- Fixed frame of a three-jaw welding chuck; 1,500 a year. Datum: chuck axis and table face (z = 0), in mm.
- Table: spigot Ø86 × 4; three M8 socket screws on Ø100. Pipe of Ø70 passes through.
- Scroll, a ring turning on the frame: bore Ø120 from z 10 to 19.5, mouth Ø126 above, outside Ø182, top at z 29. A DIN 471 120 × 4 ring holds it from below, its upper face at z 10.
- Two levers on the scroll sweep full circles at z 6 to 14.
- Three numbered jaws, 120° apart, slide radially: 19.9 wide, underside z 25.8, side grooves z 33 to 41 leaving a 12 neck, tail tops z 52. Each tips with 31 N m and runs 200 °C hotter.
- Oiler: Ø8 press-in shank, Ø10 head, at radius 77.5.
- Spatter from the front. Up to 220 across.

The levers sweep full circles, so only a central hub can reach the table. It carries the Ø86 register, the screw holes, a Ø119.9 journal and a Ø125 shoulder at z 19.65, which leaves the scroll 0.15 mm end play. The rim stops at z 19, 5 mm above the levers.

I choose sand-cast iron: a solid disc would weigh 10 kg for a 3.1 kg part. The recess, Ø184 with its roof at z 29.5, clears the scroll and opens into the slots.

Each slot is 20 mm wide, so a jaw that grows 0.05 mm when hot still slides. Ribs 7.9 mm high and 12.5 mm apart carry the tipping. They reach z 41, so the metal beside each slot rises to z 44 as a drafted land, while the face between stays at z 37 and takes the counterbores and the oiler. The slots run out at both ends to let a T-slot cutter through. Dots on their floors give the jaw numbers.

The part in build123d (millimetres):

```python
"""Body."""

from math import cos, radians, sin, tan
from build123d import *

body_d, bore_d, body_h = 200, 80, 44
face_z, rim_z = 37, 19
body_chamfer, edge_break = 1, 0.5
land_w, land_draft, land_fillet = 50, 15, 4
jaw_angles = (0, 120, 240)
slot_w, slot_z = 20, 23.5
guide_gap, guide_z, guide_h = 12.5, 33, 8
play = 0.1  # of the hub in the scroll, and of the jaws in their guides
bolt_circle, bolt_angle = 100, 60  # mounting: 3 x ISO 4762 M8
counterbore_d, counterbore_depth = 15, 11
bolt_hole = 9
hub_d, shoulder_d = 120, 125  # the scroll's journal and its thrust shoulder
register_d, register_depth = 86, 5  # H8, true to the scroll's seat: centres the chuck on a spigot of the table
recess_d = 184
recess_fillet = 1.5
mark_d, mark_step, slot_mark_r = 2, 3, 50  # one, two or three dots on each slot's floor and on its jaw's first tooth
ring_t = 4
ring_groove_d, ring_groove_w, ring_z = 116, 4.15, 6
scroll_t = 15
bearing_l, end_play = 9.5, 0.15  # between the retaining ring and the hub's shoulder
collar_h = 4
scroll_z = ring_z + ring_t + collar_h
shoulder_z = ring_z + ring_t + bearing_l + end_play
tip_room = 0.5  # under the teeth and over the rib: end play, guide play and bow from hardening
recess_z = scroll_z + scroll_t + tip_room
oiler_at = (-77.5, 0)
oiler_d = 8
ON_FLOOR = (Align.CENTER, Align.CENTER, Align.MIN)


def polar(r, angle):
    return Vector(r * cos(radians(angle)), r * sin(radians(angle)))


def land_section(height):
    """A raised land seen along its slot, without the plate under it."""
    run = tan(radians(land_draft))
    foot, top = land_w / 2 + (body_h - face_z) * run, land_w / 2 + (body_h - height) * run
    side = [(body_d, rim_z - 5), (body_d, face_z), (foot, face_z), (top, height)]
    with BuildSketch() as section:
        Polygon(*side, *[(-y, z) for y, z in reversed(side)], align=None)
        fillet([v for v in section.vertices() if abs(abs(v.X) - foot) < 0.01], land_fillet)
        Rectangle(2 * body_d, 2 * face_z, mode=Mode.SUBTRACT)
    return section.sketch


def marks(number):
    """Places of the dots that number a jaw and its slot, from their middle."""
    return [(k - (number - 1) / 2) * mark_step for k in range(number)]


bore, hub, recess, rim = bore_d / 2, (hub_d - play) / 2, recess_d / 2, body_d / 2
register, shoulder, land = register_d / 2, shoulder_d / 2, land_section(body_h)
with BuildPart() as body:
    with BuildSketch(Plane.XZ) as section:
        Polygon((bore, register_depth), (register, register_depth), (register, 0), (hub, 0), (hub, shoulder_z), (shoulder, shoulder_z),
                (shoulder, recess_z), (recess, recess_z), (recess, rim_z), (rim, rim_z), (rim, body_h), (bore, body_h), align=None)
        corners = section.vertices().group_by(Axis.Y)
        chamfer(corners[0] + corners[-1], body_chamfer)
        chamfer(section.vertices().filter_by_position(Axis.Y, rim_z, rim_z), edge_break)
        fillet(section.vertices().filter_by_position(Axis.Y, recess_z, recess_z), recess_fillet)
        with Locations((ring_groove_d / 2, ring_z)):
            Rectangle(ring_t, ring_groove_w, align=Align.MIN, mode=Mode.SUBTRACT)
    revolve(axis=Axis.Z)
    # The face lies lower between the three lands
    with BuildPart(mode=Mode.INTERSECT):
        Cylinder(body_d, face_z, align=ON_FLOOR)
        for angle in jaw_angles:
            extrude(Plane.YZ.rotated((0, 0, angle)) * land, body_d, dir=polar(1, angle))
    # Jaw slots, with a guide rib on each wall
    for number, angle in enumerate(jaw_angles, 1):
        with BuildSketch(Plane.YZ.rotated((0, 0, angle))):
            with Locations((0, slot_z)):
                Rectangle(slot_w, body_h, align=(Align.CENTER, Align.MIN))
            with Locations((0, guide_z + guide_h / 2)), GridLocations(slot_w, 0, 2, 1):
                Rectangle(slot_w - guide_gap, guide_h - play, mode=Mode.SUBTRACT)
        extrude(amount=body_d, mode=Mode.SUBTRACT)
        with Locations(Rot(0, 0, angle)), Locations(*[(slot_mark_r + x, 0, slot_z - mark_d / 2) for x in marks(number)]):
            Cone(0, mark_d / 2, mark_d / 2, align=ON_FLOOR, mode=Mode.SUBTRACT)
    with Locations((0, 0, face_z)), PolarLocations(bolt_circle / 2, 3, bolt_angle):
        CounterBoreHole(bolt_hole / 2, counterbore_d / 2, counterbore_depth)
    with Locations((*oiler_at, face_z)):
        Hole(oiler_d / 2)

result = body.part
```
